A light barrier looks across the deck of a rice machine for a bowl, with one sensor at each side edge. Each needs a holder that reaches round the deck's edge; both sides use the same piece, 2,400 a year. Measured from the machine's middle and the table, the deck's edge is at x 197 and its top at z 35. Below it, a steel plate has its underside at z 14, with M4 threads at x 181, 30 mm apart along the edge. The sensor stands with its base at z 39.5 and takes two M3 screws from below at x 181.5, 12 mm apart, midway between the M4 threads. Its cover is 32 × 54 mm, centred at x 183.5, and a 2.5 mm lead leaves at either end. Bowls may knock it outward with 50 N, about 10 mm above its base. It gets wet daily.

The bracket has to grip a plate at z 14 and hold a sensor at z 39.5 with the deck's edge in between. That makes a channel lying on its side: a foot under the plate, a wall outside the deck, a shelf above it. The deck needs no hole.

Stainless 304, 1.5 mm thick, is cut by laser and bent twice. It takes the wet without a coating.

The wall's inner face is at x 198, 1 mm off the deck, and the shelf passes 3 mm above it, so a cloth edge gets under. The piece is 54 mm long, the same as the cover.

A 50 N knock acts 36 mm above the foot: 1.8 N m. Across the pierced foot, with 32 mm of metal left, that is about 150 MPa, below the yield of 205 MPa.

The foot has two 6.5 mm holes below the sensor's screws, for the screwdriver. A notch at each end of the shelf lets the lead out either way, so one shape serves both sides.

CAD program (build123d, mm):

```python
"""Sensor bracket."""

from functools import cache
from build123d import *

CLEAR = {3: 3.4, 4: 4.5, 5: 5.5, 6: 6.6}
SHEET = 2.0
LIGHT_SHEET = 1.5
FOOT_H = 14
SENSOR_X = 183.5
SENSOR_Z = 39.5
SENSOR_SIZE = (32, 54, 21)
SENSOR_PITCH, SENSOR_FOOT_X = 30, 181


def level(z):
    return Plane.XY.offset(z)


def rod(start, way, length, d):
    return Solid.make_cylinder(d / 2, length, Plane(start, z_dir=way))


def flange(start, end, out, turn, length, t=SHEET):
    """A flange bent square at a radius of t. start, end: the sheet's edge, on the face inside the bend; out: where the sheet would run on; length: outside."""
    out, turn = Vector(out), Vector(turn)
    with BuildPart() as part:
        with BuildSketch(Plane(start, out, out.cross(turn))):
            with Locations((0, t)):
                Circle(2 * t)
                Circle(t, mode=Mode.SUBTRACT)
                Rectangle(2 * t, 2 * t, align=(Align.MIN, Align.MAX), mode=Mode.INTERSECT)
            with Locations((t, t)):
                Rectangle(t, length - 2 * t, align=Align.MIN)
        run = Vector(end) - Vector(start)
        extrude(amount=run.length, dir=run.normalized())
    return part.part


def holes(plane, places, d, reach=8):
    """Round holes through a sheet that lies at or near the plane."""
    return [rod(plane.from_local_coords((u, v, -reach)), plane.z_dir, 2 * reach, d) for u, v in places]


@cache
def make_sensor_bracket():
    """z = 0 is the face that carries the sensor, 39.5 above the table; x points outward, from 0 at 183.5 from the machine's middle."""
    t, half = LIGHT_SHEET, SENSOR_SIZE[1] / 2
    inner, low = SENSOR_SIZE[0] / 2 - t, FOOT_H - SENSOR_Z + t
    with BuildPart() as bracket:
        with Locations((inner, 0, low)):
            Box(t, 2 * half, -2 * t - low, align=(Align.MIN, Align.CENTER, Align.MIN))
        add(flange((inner, -half, -2 * t), (inner, half, -2 * t), (0, 0, 1), (-1, 0, 0), 29, t))
        add(flange((inner, -half, low), (inner, half, low), (0, 0, -1), (-1, 0, 0), 25, t))
        with BuildSketch():  # the lead leaves at either end
            with Locations((0, -half), (0, half)):
                SlotOverall(18, 6, rotation=90)
        extrude(amount=-t, mode=Mode.SUBTRACT)
        add(holes(level(0), SENSOR_HOLES, CLEAR[3], 3) + holes(level(low), [(SENSOR_FOOT_X - SENSOR_X, k * SENSOR_PITCH / 2) for k in (-1, 1)], CLEAR[4], 4), mode=Mode.SUBTRACT)
        add(holes(level(low), SENSOR_HOLES, 6.5, 4), mode=Mode.SUBTRACT)  # for the screwdriver
    return bracket.part


SENSOR_HOLES = [(-2, -6), (-2, 6)]

result = make_sensor_bracket()
```
